We need a ring that carries a vacuum window and joins it to a stainless flange. Heights run from the flange's sealing face toward the air.

The window is sealing glass, 5 ppm/K, 73 mm across and 5 mm thick, with its inner face at 9.5 mm. It needs a seat that sets its height, and a guard for its outer edge. Keep at least 55 mm clear to look through.

The flange offers a 64 mm seat whose 0.8 mm lip ends at height 0.5; the joints to glass and flange must be helium-tight. A ledge at height 7 takes the load from 68 mm outward and falls away inside that. Above it the bore is 76 mm, up to height 12. Nothing may pass height 20.

Air presses the glass inward with 425 N. In bakes to 150 °C the flange's seat grows 0.10 mm more than the glass would. Volume is 400 a year.

Kovar expands like the glass, so the fused joint cools with little stress. The steel's extra growth then has to be taken up by bending, which calls for thin walls: 0.5 mm in general and 0.45 mm at the neck.

The section is folded. A 63.9 mm neck enters the seat with 0.1 mm of play and ends flush with the lip for an edge weld. A flat shoulder rests on the ledge. Above it a waist, 69 to 70 mm, stands almost over the bearing ring and carries 425 / (π × 69.5 × 0.5) = 4 MPa. A step from 69 mm outward seats the glass, and a collar to 74 mm surrounds it, 1 mm clear of the bore. The collar ends at 15 mm, 0.5 mm above the glass. The clear view is 63 mm.

The corners of the folds have a 0.4 mm radius. At 400 a year it is turned from tube, bore first while the stock is stiff, since drawing tools would not pay. It is then fired and oxidised for the glass.

CAD program (build123d, mm):

```python
"""Sleeve."""

from build123d import *

FLANGE_T = 12
LEDGE_Z = 7  # carries the sleeve's shoulder against the air's pressure
WELD_Z = 0.5  # the weld lies sunk under the sealing face
CORNER_R = 0.4  # turned corners
GLASS_D = 73  # as fused to the sleeve
GLASS_T = 5  # keeps the bending stress at 1 bar under 7 MPa
GLASS_SETBACK = 0.5  # the sleeve's rim guards the glass
VIEW_D = 63
STEP_D = 69  # inside the step that sets the glass square and at its height, and carries it
SLEEVE_PROUD = 3  # over the flange's air side
WALL = 0.5  # flexes as the flange outgrows the glass in a bake
RIM_BREAK = 0.1
NECK_PLAY = 0.1  # lets the neck in after the heat of the glass seal
SEAT_D = VIEW_D + 2 * WALL
NECK_D = SEAT_D - NECK_PLAY
WAIST_D = STEP_D + 2 * WALL
SLEEVE_D = GLASS_D + 2 * WALL
SLEEVE_TOP = FLANGE_T + SLEEVE_PROUD
SHOULDER_TOP = LEDGE_Z + WALL
GLASS_Z = SLEEVE_TOP - GLASS_SETBACK - GLASS_T
STEP_Z = GLASS_Z - WALL


def band(inner_d, outer_d, low, high, mode=Mode.ADD):
    """Adds a plain ring to the half section that is being sketched, or cuts one from it."""
    with Locations((inner_d / 2, low)):
        Rectangle((outer_d - inner_d) / 2, high - low, align=Align.MIN, mode=mode)


def corners(section, *places):
    """The corners of a half section at these (diameter, height)."""
    return [section.vertices().sort_by_distance((d / 2, z, 0))[0] for d, z in places]


with BuildPart() as sleeve:
    with BuildSketch(Plane.XZ) as section:
        band(VIEW_D, NECK_D, WELD_Z, SHOULDER_TOP)  # neck
        band(VIEW_D, WAIST_D, LEDGE_Z, SHOULDER_TOP)  # shoulder
        band(STEP_D, WAIST_D, LEDGE_Z, GLASS_Z)  # waist
        band(STEP_D, SLEEVE_D, STEP_Z, GLASS_Z)  # step under the glass
        band(GLASS_D, SLEEVE_D, STEP_Z, SLEEVE_TOP)  # collar round the glass
        fillet(corners(section, (VIEW_D, SHOULDER_TOP), (STEP_D, SHOULDER_TOP), (STEP_D, GLASS_Z), (GLASS_D, GLASS_Z),
                       (NECK_D, LEDGE_Z), (WAIST_D, LEDGE_Z), (WAIST_D, STEP_Z), (SLEEVE_D, STEP_Z)), CORNER_R)
        chamfer(corners(section, (GLASS_D, SLEEVE_TOP), (SLEEVE_D, SLEEVE_TOP)), RIM_BREAK)
    revolve(axis=Axis.Z)

result = sleeve.part
```
